A cook opens a hot cooking head by a red ball knob with an M10 thread 15 mm deep, and needs a lever that keeps the hand out of the steam. The lever starts in the head's arm, a sheet channel 62 mm wide whose two sides can both hold it; a 4 mm rib between them, notched for the lever, can be welded to it too. Measured from the point where it leaves the arm's right side, the ball's centre belongs 232 mm forward, 179 mm to the right and 21 mm down.

The lid's rim has a 165 mm radius about an upright axis 150 mm forward and 31 mm left of that point, and steam leaves through its top. Normal lifting takes 33 N, but users may pull with 100 N. It is wiped daily and is a part people grab in transport; 2,000 are made a year.

One round bar can be lever, grip and thread in a single piece, so this is 12 mm 304 bar, bent twice, with its last 16 mm turned down to 10 mm and threaded M10. A 10 mm bar would take the knob's thread without turning down, but is too weak where it is welded to the arm.

The legs measure 14, 140 and 175 mm between corners. The bends turn 28 and about 48 degrees, both at 25 mm centreline radius, so one bending tool serves. The last leg drops 7 degrees to the ball and passes about 13 mm outside the lid's rim.

The worst stress is just past the first bend. There 100 N gives about 25 N m of bending and 13 N m of torsion, together about 160 MPa. Annealed 304 yields near 210 MPa and would just do; the bar is cold drawn for more margin, as people grab it in transport.

It runs through both sides of the arm, and the 62 mm between them takes the root's bending as a couple; the welds take the twist. Welding softens the bar at the arm, where the stress is nearly as high: 100 N gives about 18 N m of bending and 23 N m of torsion there. In a 10 mm bar that would make about 275 MPa, some 30% above the yield of annealed 304, and could leave a lasting bend at the arm. In this 12 mm bar it makes about 160 MPa, some 25% below that yield. The designers of the arm and the rib are asked for 12.2 mm holes in both sides and a notch of the same diameter. That joint still needs a load test.

CAD program (CadQuery, mm):

```python
"""Lifting lever. Round bar with an M10 end for the ball; it keeps the hand clear of lid and steam.

x runs rearward, y to the left and z up from the table. The origin lies on the lid's axis,
so the bar leaves the arm's right side at (150, -31, 333.5).
"""

import math
import cadquery as cq

POST_W = 62
LEVER_D, LEVER_X, LEVER_Z, LEVER_R = 12, 150, 333.5, 25  # the lifting lever, of cold-drawn bar, is welded into both sides of the arm and to the rib
LEVER_LEGS = [(14, -90, 0), (140, -118, 0), (175, -166, -7)]  # from the arm's side: length, heading, rise
LEVER_END = (10, 16)  # turned down for the ball's M10 thread, 15 deep: diameter and length


def polar(r, angle):
    return r * math.cos(math.radians(angle)), r * math.sin(math.radians(angle))


def lever_corners():
    """The lever's centre line, from its root in the arm's far side to its tip."""
    corners = [cq.Vector(LEVER_X, POST_W / 2, LEVER_Z)]
    for k, (length, heading, rise) in enumerate(LEVER_LEGS):
        direction = cq.Vector(*polar(math.cos(math.radians(rise)), heading), math.sin(math.radians(rise)))
        corners.append(corners[-1] + direction * (length + POST_W * (k == 0)))
    return corners


corners = lever_corners()
path = cq.Wire.makePolygon(corners).fillet(LEVER_R)
lever = (
    cq.Workplane(cq.Plane(origin=corners[0], normal=corners[1] - corners[0]))
    .circle(LEVER_D / 2)
    .sweep(path)
)
turning = (
    cq.Workplane(cq.Plane(origin=corners[-1], normal=corners[-1] - corners[-2]))
    .circle(LEVER_D)
    .circle(LEVER_END[0] / 2)
    .extrude(LEVER_END[1], both=True)
)

result = lever.cut(turning)
```
